Two threaded jaws grip a 6.35 mm screw from opposite sides and turn it by stick-slip. Something must press them together, evenly and for years.

With the screw's axis as datum:
- each jaw has a round groove across its back, radius 2.5 mm, its floor at y = +4.7 or -4.7, x = 0, and 7 mm long along the screw; the back itself stands at y = +4.8 or -4.8, with a 0.4 mm chamfer at its -x end;
- press each jaw with about 50 N;
- let one jaw shift a few micrometres along x at every pulse;
- reach both jaws from the -x side, where they end at x = -2, without touching the screw;
- go on by a push from -x, and stay put afterwards;
- keep within 6.5 mm of the axis, where a housing wall stands;
- suit high vacuum. The yearly need is 600.

A C-shaped clip reaches both jaws from one side and needs no fixing. I cut it from 0.5 mm stainless spring strip, 301, 7 mm wide like the jaws, and bend it on a mandrel. Inside radii are 2 mm, four thicknesses, which hard strip can take.

The back passes the screw at x = -4.05, leaving about 0.9 mm. The legs slope in at 20° and end in rounded feet of 2.5 mm radius that drop into the grooves, so the clip cannot creep off along x. Along the screw friction alone holds it: at 0.12 that is 2 x 50 x 0.12 = 12 N, for a clip of about half a gram. Lips of 0.6 mm turn outwards and lead it over the jaws.

The feet stand 9.1 mm apart for seats 9.4 mm apart, so each leg is formed 0.15 mm past its seat. A further 3.8° of set is bent in to reach about 50 N, a force still to be tested.

At the back the stress is 50 x 4.3/(7 x 0.5²/6) = 740 MPa. On the way over the jaws' backs each foot is lifted 0.1 mm more, at about 140 N/mm: 50 + 14 = 64 N, and 740 x 64/50 = 950 MPa. That is why the strip must be full hard, which yields at about 965 MPa. So little is spare that the force is to be tested after the clip has been pushed on.

The part in CadQuery (millimetres):

```python
"""Clamp spring, drawn without the further 3.8 degrees of set in each leg."""

from math import cos, radians, sin
import cadquery as cq

JAW_T = 7
CLIP_T, CLIP_R, CLIP_BACK, CLIP_SEAT, CLIP_ANGLE, CLIP_LIP = 0.5, 2, 4.05, 4.7, 20, 0.6
CLIP_BITE = 0.15


def clip_flats():
    """Lengths of the clamp spring's straight leg and of half its back."""
    s, c, r = sin(radians(CLIP_ANGLE)), cos(radians(CLIP_ANGLE)), CLIP_R + CLIP_T / 2
    leg = (CLIP_BACK - CLIP_R - 2 * r * s) / c
    return leg, CLIP_SEAT - CLIP_BITE - CLIP_R + 2 * r * (1 - c) + leg * s


leg, back = clip_flats()
s, c = sin(radians(CLIP_ANGLE)), cos(radians(CLIP_ANGLE))
r_out = CLIP_R + CLIP_T
clip = (
    cq.Workplane("XY")
    .moveTo(-CLIP_BACK - CLIP_T, 0)
    .lineTo(-CLIP_BACK - CLIP_T, back)
    .tangentArcPoint((r_out * (1 + s), r_out * c))  # corner
    .polarLine(leg, -CLIP_ANGLE)
    .tangentArcPoint((2 * CLIP_R * s, 0))  # seat
    .polarLine(CLIP_LIP, CLIP_ANGLE)  # lead-in
    .polarLine(CLIP_T, CLIP_ANGLE - 90)
    .polarLine(CLIP_LIP, CLIP_ANGLE + 180)
    .tangentArcPoint((-2 * r_out * s, 0))
    .polarLine(leg, 180 - CLIP_ANGLE)
    .tangentArcPoint((-CLIP_R * (1 + s), -CLIP_R * c))
    .lineTo(-CLIP_BACK, 0)
    .close()
    .extrude(JAW_T)
    .mirror("XZ", union=True)
)

result = clip
```
